People see and touch this piece each time they open the panel: it frames the key cylinder and the finger pull on the outside of the door, and anchors the lock case behind it. The datum is the cylinder's axis on the door's inner face; the door is 2.5 mm thick, with a 1 mm plate behind. The cylinder is 16 mm in diameter with flats 14.6 mm apart, and must not turn. The finger opening is 24 wide and 20 high, centred on x = 4, y = -29. At x = 0, y = -68 and 24.5, the door has 10.3 mm holes. Behind them the case has sockets of the same width at the mouth, narrowing to 9.7 mm at their floors 8 mm behind the datum face, through which 10-32 thread-forming screws come from inside, reaching at most 2.7 mm in front of the datum. Up to ±30 mm across is free. 4,000 are needed yearly.

Visible face, openings and screw anchors can all be one zinc die casting, chrome plated against wear from fingers and keys. No screw shows outside.

The face is 40 x 119 mm and 2.5 mm thick, with sides that slope 5 degrees and outer edges rounded to 1 mm. The finger opening's front edge is rounded to 1 mm as well, in the die's front half, since fingers rub on it each time and would meet a sharp corner if it were left square.

The cylinder's opening has flats 15 mm apart at the back, narrowing to 14.78 mm at the face. With 0.18 mm of play there they take the key's torque, so the door itself needs only a round hole.

Two 9.6 mm bosses pass through the door into the case's sockets and locate it. They end 0.5 mm short of the socket floors, so the screws pull the case tight against the plate and don't bottom on the bosses. The screw holes are cored to 4.6 mm at the mouth and run on into the face, leaving 1.5 mm of skin and 0.8 mm beyond the longest screw's tip.

Everything draws in one direction, so the die needs no slides.

CAD program (FreeCAD, mm):

```python
"""Escutcheon."""

import math
import FreeCAD as App
import Part
from FreeCAD import Vector

DRAFT = 1
CORE_DRAFT, CAST_R = 2.5, 0.5  # cores and inside corners of die castings
NO10_PILOT = 4.4
TRIM_T = 2.5
EAR_Y = (-68, 24.5)
EAR_H = 10
EAR_FLOOR = 2
LOCK_BOSS_D = 9.6
SLIDE_DRAFT = 1.5
PULL_X, PULL_Y, PULL_L, PULL_W, PULL_R = 4, -29, 20, 24, 2  # finger opening
ESCUTCHEON_W, ESCUTCHEON_Y, ESCUTCHEON_T = 40, (-77, 42), 2.5
SHELL_D = 16
SHELL_FLATS = 14.6


def span(size, middle=0):
    return middle - size / 2, middle + size / 2


def patch(xs, ys, radius, z):
    """A rectangle between two x and two y, with round corners."""
    x1, x2 = xs[0] + radius, xs[1] - radius
    y1, y2 = ys[0] + radius, ys[1] - radius
    centres = [(x2, y2), (x1, y2), (x1, y1), (x2, y1)]
    arcs = [
        Part.makeCircle(radius, Vector(x, y, z), Vector(0, 0, 1), 90 * i, 90 * (i + 1))
        for i, (x, y) in enumerate(centres)
    ]
    edges = []
    for i, arc in enumerate(arcs):
        following = arcs[(i + 1) % 4]
        edges += [arc, Part.makeLine(arc.Vertexes[-1].Point, following.Vertexes[0].Point)]
    return Part.Wire(edges)


def tapered_patch(xs, ys, radius, zs, draft):
    """A block on a patch that has its full size at the first z and narrows toward the second."""
    inset = (zs[1] - zs[0]) * math.tan(math.radians(draft))
    top = patch((xs[0] + inset, xs[1] - inset), (ys[0] + inset, ys[1] - inset), radius - inset, zs[1])
    return Part.makeLoft([patch(xs, ys, radius, zs[0]), top], True, True)


def boss(d, zs, draft=DRAFT, radius=0):
    """A round boss or core pin that has its full size at the first z and narrows toward the second, where a radius rounds it."""
    height = abs(zs[1] - zs[0])
    end_r = d / 2 - height * math.tan(math.radians(draft))
    cone = Part.makeCone(d / 2, end_r, height, Vector(0, 0, zs[0]), Vector(0, 0, zs[1] - zs[0]))
    if radius:
        cone = cone.makeFillet(radius, [e for e in cone.Edges if abs(e.CenterOfMass.z - zs[1]) < 1e-6])
    return cone


PULL_WINDOW = (span(PULL_W, PULL_X), span(PULL_L, PULL_Y), PULL_R)
SHELL_HOLE, BOSS_HOLE = SHELL_D + 0.5, LOCK_BOSS_D + 0.7
LOCK_FACE = TRIM_T + ESCUTCHEON_T


def double_d(d, flats, zs, draft):
    """A round core with two flats, narrowing toward the second z."""
    inset = (zs[1] - zs[0]) * math.tan(math.radians(draft))
    profile = Part.makePolygon([
        Vector(-flats / 2, -d, zs[0]),
        Vector(flats / 2, -d, zs[0]),
        Vector(flats / 2 - inset, -d, zs[1]),
        Vector(-flats / 2 + inset, -d, zs[1]),
        Vector(-flats / 2, -d, zs[0]),
    ])
    return boss(d, zs, draft).common(Part.Face(profile).extrude(Vector(0, 2 * d, 0)))


plate_z, boss_end = (TRIM_T, LOCK_FACE), EAR_FLOOR - EAR_H + 0.5

plate = tapered_patch(span(ESCUTCHEON_W), ESCUTCHEON_Y, 4, plate_z, 2 * CORE_DRAFT)
plate = plate.cut(tapered_patch(*PULL_WINDOW, plate_z, CORE_DRAFT))
# Rounds the rim and the finger opening's front edge; the cylinder's opening is cut later and stays square
plate = plate.makeFillet(1, [e for e in plate.Edges if abs(e.CenterOfMass.z - LOCK_FACE) < 1e-6])
plate = plate.cut(double_d(SHELL_HOLE, SHELL_FLATS + 0.4, plate_z, CORE_DRAFT))

ears = [Vector(0, y, 0) for y in EAR_Y]
lock_boss = boss(LOCK_BOSS_D, (TRIM_T, boss_end), SLIDE_DRAFT)
pilot = boss(NO10_PILOT + 0.2, (boss_end, LOCK_FACE - 1.5), DRAFT, CAST_R)  # cored for the screw
plate = plate.multiFuse([lock_boss.translated(ear) for ear in ears]).removeSplitter()
for ear in ears:
    plate = plate.cut(pilot.translated(ear))

boss_roots = [
    e for e in plate.Edges
    if isinstance(e.Curve, Part.Circle) and math.isclose(2 * e.Curve.Radius, LOCK_BOSS_D, abs_tol=1e-6)
]
plate = plate.makeFillet((BOSS_HOLE - LOCK_BOSS_D) / 2, boss_roots)

result = plate
Part.show(result)
```
